- Housing round a 5 W xenon flash lamp on a measuring head. It leads cooling air, about 3 litres a second by estimate, past the lamp.
- Datum: the lamp's centre, on the flat floor that carries lamp and case. The lamp is 35 mm wide, 44 mm deep and 98 mm high.
- Air comes up through a 38 x 36 mm window in the floor, centred 44 mm left and 2 mm behind.
- It leaves at the back through an elbow of 32 mm bore, straight behind the lamp and 34 mm up. The elbow's flange reaches 30 mm left and down, 23 mm right and up.
- A flat lid closes the top. Two 4 mm rods draw it toward the floor, one 70 mm left and 22 mm in front, one 18 mm right and 26 mm behind.
- Room: 29 mm right, 125 mm left, 65 mm in front, 44 mm behind.
- 200 a year.

A four-sided duct with open ends is what box tube already is, so I saw 108 mm off a 100 x 60 x 2 mm length of 6063. There is no seam to fold or weld, and the rods clamp the tube between floor and lid, so its ends need no holes.

The lamp stands off-centre in it. To the right the tube ends 24 mm from the lamp's axis, 5 mm short of the neighbour there. To the left it reaches over the air window. Inside, 8 mm stay free behind the lamp, 4 mm in front and 10 mm above. Both rods pass 2 mm from the walls.

The 32 mm port is milled right behind the lamp, so the air has to cross from the window and sweep the lamp's back. Its speed there is 0.003 / 0.000804 = 3.7 m/s. Three 2.3 mm holes take tapping screws for the elbow.

The part in build123d (millimetres):

```python
"""Lamp case. A length of box tube round the flash lamp.

x runs to the right, y to the back, z up. The brief's datum, the lamp's centre on the floor, is at (26, -32, 364).
"""

from build123d import *

HOSE_D = 36
HOSE_X = 26
ELBOW_Z = 398
ELBOW_BOLTS = [(25, 17), (25, -25), (-12, -25)]
CASE_W = 100
CASE_D = 60
CASE_WALL = 2
CASE_Y = -30
CASE_LOW = 364
CASE_TOP = 472
WAYS = {"+z": (0, 0, 0), "-z": (180, 0, 0), "+x": (0, 90, 0), "-x": (0, -90, 0), "+y": (-90, 0, 0), "-y": (90, 0, 0)}


def at(x, y, z, way="+z", turn=0):
    """A place whose z axis points that way."""
    return Location((x, y, z), WAYS[way]) * Rot(0, 0, turn)


def on(z, points, way="+z"):
    return [at(x, y, z, way) for x, y in points]


def rods(places, d, length):
    """Cylinders that run in from each place, against its z axis."""
    return [place * Solid.make_cylinder(d / 2, length, Plane.XY.offset(-length)) for place in places]


def cut(*tools):
    for tool in tools:
        add(tool, mode=Mode.SUBTRACT)


def spread(places, z, points, way="+z"):
    """The same points on each of several places."""
    return [place * point for place in places for point in on(z, points, way)]


ELBOW = at(HOSE_X, CASE_Y + CASE_D / 2, ELBOW_Z, "+y", 180)

with BuildPart() as case:
    with BuildSketch(Plane.XY.offset(CASE_LOW)), Locations((0, CASE_Y)):
        Rectangle(CASE_W, CASE_D)
        Rectangle(CASE_W - 2 * CASE_WALL, CASE_D - 2 * CASE_WALL, mode=Mode.SUBTRACT)
    extrude(amount=CASE_TOP - CASE_LOW)
    cut(rods([ELBOW], HOSE_D - 4, CASE_WALL), rods(spread([ELBOW], 0, ELBOW_BOLTS), 2.3, CASE_WALL))

result = case.part
```
